- The top of a toy's head: it keeps the solar panel in place and must not shade it more than necessary.
- Datum: rear edge, on the seam with the tray below; x forward, z up.
- Tray: D-shaped, 50.5 × 33.5. Fluted 1.46 mm holes, 2.3 deep, at (3.8, ±11), (10.5, ±14.4) and (46.2, ±6.4).
- Board: x 10.6 to 43.0, 24.8 wide, top at z 0.6, pushed up by foam.
- Cell on it: x 13.6 to 41.6, 22.6 wide, 0.7 high with its ribbon. The ribbon starts at x 13.1.
- Solder joints at x 11.8, near y -4.8 and 7.8. They hold two terminal springs, 3.5 in diameter, which lie along x at y ±6.3, in the tray's seats from x 4.2 to 12.3, tops at z -0.2.
- Tray ribs stand 1.1 above the seam, at x 21 to 33 beside the board and x 43.1 to 44.4 ahead of it.
- Wires of 1.2 mm enter at x 6 to 8.5, from y ±4.2 outward.
- A child presses it on and prises it off. 200,000 a year.

Shade on one strip of a cell cuts the current of all, so the frame stays low and clear of the cell. It is an ABS moulding only 2.4 mm high.

The window measures 30.7 × 24.8 mm at the top, and its walls slope in by 12°. At the board's level it still clears the cell by 0.7 mm at each side, yet overlaps the board by 0.4 mm. This lip holds the panel down against the foam.

A rebate takes the board, and three notches 1.3 mm high take the tray's ribs. Two arches in the rear wall, up to z 1.5, pass over the solder joints.

Six 1.5 mm pegs press into the tray, at an estimated 10 N each, so the child closes them a pair at a time. The wire slots run out through the sides and cross the seam, where a fingernail opens the head. Brow and nose are cored to a 1.2 mm skin.

The part in CadQuery (millimetres):

```python
"""Head frame."""

import math
import cadquery as cq

WALL, RIB = 1.2, 1.0
DRAFT = 1.0
PLAY = 0.1  # round a part that only lies in its seat
PEG_D = 1.5
PEG_L = 2.2
PEG_BOSS_D = 3.7
LEAD_IN = 0.3
OVER = 0.5  # by how much a cut or a joined feature runs past a face
HEAD_L, HEAD_W, HEAD_CORNER_R, NOSE_R, CHEEK_R = 50.5, 33.5, 9.0, 19.5, 12.0
FRAME_H, FRAME_LEAN, FRAME_EDGE_R, FRAME_RIM = 2.4, 3, 1.7, 1.5
WINDOW_X, WINDOW_HALF, WINDOW_R, WINDOW_SLOPE = (11.8, 42.5), 12.4, 1.0, 12
WIRE_SLOT_X, WIRE_SLOT_Y, WIRE_SLOT_R, OPENING_EDGE_R = (6.0, 8.5), 4.2, 0.6, 0.4
ARCH_R, ARCH_H = 4.0, 1.5  # two arches in the window's rear wall, over the springs' solder
HEAD_PEGS = [(3.8, 11.0), (10.5, 14.4), (46.2, 6.4)]
BOARD_RIB_X = (21.0, 33.0)
NOSE_RIB_HALF = 5.2
BOARD_RIB_T = 1.3
RIB_NOTCH_H = 1.3
BOARD_X, BOARD_W, BOARD_T, BOARD_Z, BOARD_PLAY = (10.6, 43.0), 24.8, 0.8, -0.2, 0.2
SPRING_D = 3.5
SPRING_WIRE = 0.5
SPRING_SEAT_L = 8.1
HEAD_LEG_X = 11.8
HEAD_SPRING_Y = 6.3


def pad(x, y, radius=0.0):
    """A rectangle from x[0] to x[1]: one across the middle if y is a half width, a left and a right one if y is (from, to)."""
    width, places = (y[1] - y[0], (sum(y) / 2, -sum(y) / 2)) if isinstance(y, tuple) else (2 * y, (0,))
    sketch = cq.Sketch().push([(sum(x) / 2, at) for at in places]).rect(x[1] - x[0], width).reset()
    if radius:
        sketch = sketch.vertices().fillet(radius).reset()
    return sketch


def mirrored(places):
    return sorted({(x, side * y) for x, y in places for side in (1, -1)})


def discs(places, diameter):
    """Circles at these places and at their mirror images."""
    return cq.Sketch().push(mirrored(places)).circle(diameter / 2).reset()


def drafted(sketch, z0, z1, draft=DRAFT):
    """Extrudes the sketch from z0 to z1, narrowing on the way."""
    prism = cq.Workplane("XY").placeSketch(sketch).extrude(abs(z1 - z0), taper=draft)
    if z1 < z0:
        prism = prism.mirror("XY")
    return prism.translate((0, 0, z0))


def around(middle, length):
    return middle - length / 2, middle + length / 2


def inset(span, by):
    return span[0] + by, span[1] - by


HEAD_SPRING_SPAN = (HEAD_LEG_X + SPRING_WIRE - SPRING_SEAT_L, HEAD_LEG_X + SPRING_WIRE)
NOSE_PEG = HEAD_PEGS[-1]
NOSE_TIE_Y = (NOSE_PEG[1] - RIB, NOSE_PEG[1] + PEG_BOSS_D / 2)  # joins the nose's bosses to the wall beside them, so that no fin of steel stands between


def head_outline(by=0.0):
    """The D-shaped outline of the head, set in by so much."""
    half, nose, cheek, corner = HEAD_W / 2 - by, NOSE_R - by, CHEEK_R - by, HEAD_CORNER_R - by
    turn = math.asin((half - cheek) / (nose - cheek))
    centre = HEAD_L - NOSE_R
    straight, blend = centre + (nose - cheek) * math.cos(turn), (centre + nose * math.cos(turn), nose * math.sin(turn))
    outline = (
        cq.Workplane("XY")
        .moveTo(by, half - corner)
        .lineTo(by, corner - half)
        .tangentArcPoint((by + corner, -half), relative=False)
        .lineTo(straight, -half)
        .tangentArcPoint((blend[0], -blend[1]), relative=False)
        .tangentArcPoint(blend, relative=False)
        .tangentArcPoint((straight, half), relative=False)
        .lineTo(by + corner, half)
        .tangentArcPoint((by, half - corner), relative=False)
        .close()
    )
    return cq.Sketch().face(outline.val())


def wire_slots(wider=0.0):
    return pad(inset(WIRE_SLOT_X, -wider), (WIRE_SLOT_Y - wider, HEAD_W), WIRE_SLOT_R + wider)


def on_slot_rim(edge):
    """Whether the edge is one where a wire slot opens to the top or the side of the frame."""
    box = edge.BoundingBox()
    beside = WIRE_SLOT_X[0] - OVER / 2 < box.xmin and box.xmax < WIRE_SLOT_X[1] + OVER / 2
    return beside and box.zmax > OVER and box.zlen < FRAME_H - OVER


def frame_skin():
    skin = drafted(head_outline(), 0, FRAME_H, FRAME_LEAN).faces(">Z").edges().fillet(FRAME_EDGE_R)
    skin = skin.cut(drafted(pad(WINDOW_X, WINDOW_HALF, WINDOW_R), FRAME_H, 0, WINDOW_SLOPE))
    window_rim = skin.faces(">Z").val().innerWires()[0].Edges()
    skin = skin.newObject(window_rim).fillet(OPENING_EDGE_R)
    skin = skin.cut(drafted(wire_slots(), FRAME_H + OVER, -OVER))
    skin = skin.edges().filter(on_slot_rim).fillet(OPENING_EDGE_R)
    # pegs that point down, with a lead-in
    pegs = discs(HEAD_PEGS, PEG_D)
    return skin.union(drafted(pegs, 0, LEAD_IN - PEG_L, 0)).union(drafted(pegs, LEAD_IN - PEG_L, -PEG_L, 30))


def frame_room():
    # cored out under the brow and the nose
    core_h = FRAME_H - WALL
    room = (
        drafted(head_outline(FRAME_RIM), 0, core_h, 0)
        .cut(drafted(pad(inset(BOARD_X, -WALL), HEAD_W), 0, core_h, 0))
        .cut(drafted(wire_slots(RIB), 0, core_h, 0))
        .cut(drafted(discs(HEAD_PEGS, PEG_BOSS_D), 0, core_h, 0))
        .cut(drafted(pad((BOARD_X[1], NOSE_PEG[0]), NOSE_TIE_Y), 0, core_h, 0))
    )

    board = pad(inset(BOARD_X, -BOARD_PLAY), BOARD_W / 2 + BOARD_PLAY)
    room = room.union(drafted(board, 0, BOARD_Z + BOARD_T, 0))  # rebate for the panel
    springs = pad(inset(HEAD_SPRING_SPAN, -OVER), around(HEAD_SPRING_Y, SPRING_D))
    room = room.union(drafted(springs, 0, BOARD_Z + BOARD_T, 0))  # and for its springs

    arch_x = around(WINDOW_X[0], 2 * RIB)
    arches = (
        cq.Workplane("YZ", origin=(arch_x[0], 0, 0))
        .pushPoints([(side * HEAD_SPRING_Y, ARCH_H - ARCH_R) for side in (1, -1)])
        .circle(ARCH_R)
        .extrude(arch_x[1] - arch_x[0])
        .intersect(drafted(pad(inset(arch_x, -OVER), HEAD_W), OVER, FRAME_H, 0))
    )
    room = room.union(arches)

    # notches for the ribs beside and ahead of the panel
    side, nose = BOARD_W / 2 + PLAY, BOARD_X[1] + PLAY
    inward, wider = BOARD_PLAY + OVER, BOARD_PLAY
    side_notches = pad(inset(BOARD_RIB_X, -wider), (side - inward, side + BOARD_RIB_T + wider))
    nose_notch = pad((nose - 2 * inward, nose + BOARD_RIB_T + wider), NOSE_RIB_HALF + wider)
    return room.union(drafted(side_notches, 0, RIB_NOTCH_H, 0)).union(drafted(nose_notch, 0, RIB_NOTCH_H, 0))


result = frame_skin().cut(frame_room())
```
